- Job: the front loop of a wheelchair's side frame, one on each side. It carries the pivot of a swinging drive lever.
- Datum (x, height): the floor under the centre axle, x to the rear.
- Upper end: it continues level into a rear tube of 40 x 2.5 mm at (180, 338).
- A cross plate at x = -80 grips it at heights 88 and 338.
- The lever's pivot boss, 30 mm in diameter, crosses it at (-163, 309). The lever's bearings are centred 41 mm outboard of the tube's centre line.
- A rubber buffer for the gearbox stands on its lower run at x = 10, on a pad 40 long.
- Loads: about 3 kN at the pivot, mainly rearwards, with the rider standing; about 1.5 kN on the buffer with the wheels off the ground.
- 800 a year; outdoors.

Two level runs 250 mm apart suggest one half-circle of 125 mm radius, about three tube diameters, which a mandrel bender makes in a single bend. I take 40 x 2.5 mm S355 to match the rear tube.

The pivot point lies 125 mm from the bend's centre, so it falls on the tube's centre line. A 30.25 mm hole across the tube takes the boss, which is welded on both sides and makes good the cut wall. 3 kN acting 29 mm below the upper run gives 87 N m, and acting 41 mm outboard of it 123 N m sideways: together 151 N m, about 58 MPa in the plain tube. The direct thrust adds 10 MPa, and S355 yields at 355; the section at the boss is for the load test.

The lower run ends at x = 45, just behind the buffer's pad. The bend lies in one plane, so the same tube serves left and right. The upper end stops 0.75 mm short of the joint for the weld.

The part in build123d (millimetres):

```python
"""Side tube. The origin is on the upper run's centre line, 338 above the floor under the centre axle; x runs to the rear and z up."""

import math
from functools import cache
from build123d import *

CHASSIS_PIVOT = Vector(-163, 309)
TUBE_D = 40
TUBE_WALL = 2.5
TUBE_BEND = 125
TUBE_Z = 338
TUBE_FRONT_X = -83
TUBE_START_X = 45
SEAM_X = 180
SEAM_GAP = 1.5
TUBE_LOW_Z = TUBE_Z - 2 * TUBE_BEND
CHASSIS_BOSS = (30, 193)


def closed(corners):
    """A face from corners that are each a point or the three points of an arc, joined by lines."""
    edges = []
    for this, following in zip(corners, corners[1:] + corners[:1]):
        if (this[-1] - following[0]).length < 1e-3:
            following[0] = this[-1]
        else:
            edges.append(Edge.make_line(this[-1], following[0]))
    face = Face(Wire(edges + [Edge.make_three_point_arc(*c) for c in corners if len(c) == 3]))
    return face if face.normal_at().Z > 0 else -face


def outline(*corners):
    """A polygon through (x, y) or (x, y, radius)."""
    points, rounded = [Vector(c[0], c[1]) for c in corners], []
    for k, (corner, point) in enumerate(zip(corners, points)):
        if len(corner) < 3:
            rounded.append([point])
            continue
        back, on = (points[k - 1] - point).normalized(), (points[(k + 1) % len(points)] - point).normalized()
        half = math.acos(back.dot(on)) / 2
        leg = corner[2] / math.tan(half)
        rounded.append([point + back * leg, point + (back + on).normalized() * corner[2] * (1 / math.sin(half) - 1), point + on * leg])
    return closed(rounded)


def bore(d, at, way, depth, point=False):
    """A drilled hole, to subtract; point: it is blind and ends in the drill's cone."""
    tip = [(0, depth + d / 2 / math.tan(math.radians(59)))] if point else [(0, depth)]
    return Plane(at, z_dir=way) * Solid.revolve(Plane.XZ * outline((0, 0), (d / 2, 0), (d / 2, depth), *tip), 360, Axis.Z)


def bent(section, start, way, toward, steps, cuts=()):
    """Bar or tube bent as on the machine: steps are ("FEED", mm), ("TURN", degrees) and ("BEND", degrees, radius)."""
    at, way, toward, path = Vector(start), Vector(way), Vector(toward), []
    first = Plane(at, x_dir=toward, z_dir=way)
    for word, amount, *radius in steps:
        if word == "FEED":
            path.append(Edge.make_line(at, at := at + way * amount))
        elif word == "TURN":
            toward = toward.rotate(Axis((0, 0, 0), way), amount)
        else:
            centre, axis = at + toward * radius[0], Axis((0, 0, 0), way.cross(toward))
            points = [centre + (at - centre).rotate(axis, amount * share) for share in (0, 0.5, 1)]
            path.append(Edge.make_three_point_arc(*points))
            at, way, toward = points[-1], way.rotate(axis, amount), toward.rotate(axis, amount)
    with BuildPart() as part:
        sweep(first * section, Wire(path))
        for cut in cuts:
            add(cut, mode=Mode.SUBTRACT)
    return part.part


def annulus(d, wall):
    return Face(Wire.make_circle(d / 2), [Wire.make_circle(d / 2 - wall)])


CHASSIS_HOLE = (CHASSIS_BOSS[0] + 0.25, CHASSIS_PIVOT)


def side_tube_path():
    """From the rear end of its lower run to the seam."""
    steps = [("FEED", TUBE_START_X - TUBE_FRONT_X), ("BEND", 180, TUBE_BEND), ("FEED", SEAM_X - SEAM_GAP / 2 - TUBE_FRONT_X)]
    return (TUBE_START_X, 0, TUBE_LOW_Z - TUBE_Z), (-1, 0, 0), (0, 0, 1), steps


def boss_hole(d, at):
    return bore(d, (at.X, -TUBE_D, at.Y - TUBE_Z), (0, 1, 0), 2 * TUBE_D)


@cache
def make_side_tube():
    return bent(annulus(TUBE_D, TUBE_WALL), *side_tube_path(), cuts=[boss_hole(*CHASSIS_HOLE)])


result = make_side_tube()
```
